- Leads a cable bundle 28 mm across through the middle of a hollow reducer, and keeps the reducer's grease off the cables.
- Datum: the reducer's output face, measured inwards along its axis.
- 0 to 12 mm: a 57 mm bore in the output, which holds the tube.
- 41 to 89 mm: a sleeve and gear with a 38 mm bore spin round the tube at about 1,000 rpm and must not touch it.
- 90 to 104 mm: two lip seals for a 35 mm shaft, back to back, turn round it at up to 31 rpm. They are pushed over its far end at assembly.
- 104 to 111 mm: a 37 mm bore in the casting.
- Grease on one side, purge air at 0.04 MPa on the other.
- Yearly need: 400.

Between the 28 mm bundle and the 38 mm spinning bore there are 5 mm on each side. The tube shares them out: 1.5 mm of air round the cables, a 2 mm wall, and 1.5 mm of clearance outside. That makes it 31 mm inside and 35 mm outside, which also suits the seals.

A foot 12 mm long and 0.06 mm over the 57 mm bore is pressed into the output, so no screws are needed. The tube is 109 mm long and passes both seals by 5 mm. Its far end tapers by 1.5 mm a side over the last 4 mm to open the lips, and the bore's mouth at the foot is chamfered for the cables.

That leaves the end 32 mm across, which is what seal makers ask for on a 35 mm shaft. A taper of 0.6 mm a side would leave 33.8 mm, 1.8 mm too much, so a lip could catch on the rim and fold, and then let grease through to the cables. The taper begins 1 mm beyond the seals. Only 0.5 mm of wall is left at the rim, too little for a 1 mm chamfer in the bore, so both edges there have a 0.25 mm radius instead.

It is turned and bored from C45 bar in one chucking, so foot and seal track run true, then ground on both and blackened. The lips slide at only π × 35 × 31/60 = 57 mm/s, so the track is left unhardened.

The part in CadQuery (millimetres):

```python
"""Swivel cable tube."""

import cadquery as cq

LEAD = 0.5
PRESS = 0.06

TUBE_D = 35
TUBE_BORE_D = 31
TUBE_FOOT = 12
WHEEL_SHOULDER = 12
WHEEL_BEARING_W = 7
TUBE_SEAL_W = 7

bore_d = 57
end = 68
wheel_at = end + 2
bearing_at = wheel_at + WHEEL_SHOULDER
seals_at = bearing_at + WHEEL_BEARING_W + 1 + TUBE_SEAL_W  # the backs of the tube's two seals
collar_at = seals_at + TUBE_SEAL_W + 3

foot, r, hole, length = (bore_d + PRESS) / 2, TUBE_D / 2, TUBE_BORE_D / 2, collar_at + 2

# The far end tapers to 32 mm to open the seals' lips, and its thin rim is rounded on both edges
tube_profile = (
    cq.Sketch()
    .polygon([
        (foot, 0), (foot, TUBE_FOOT - LEAD), (foot - LEAD, TUBE_FOOT), (r, TUBE_FOOT), (r, length - 4),
        (r - 1.5, length), (hole, length), (hole, 2), (hole + 2, 0), (foot, 0),
    ])
    .vertices(">Y")
    .fillet(0.25)
    .reset()
)

result = cq.Workplane("XZ").placeSketch(tube_profile).revolve(360, (0, 0, 0), (0, 1, 0))
```
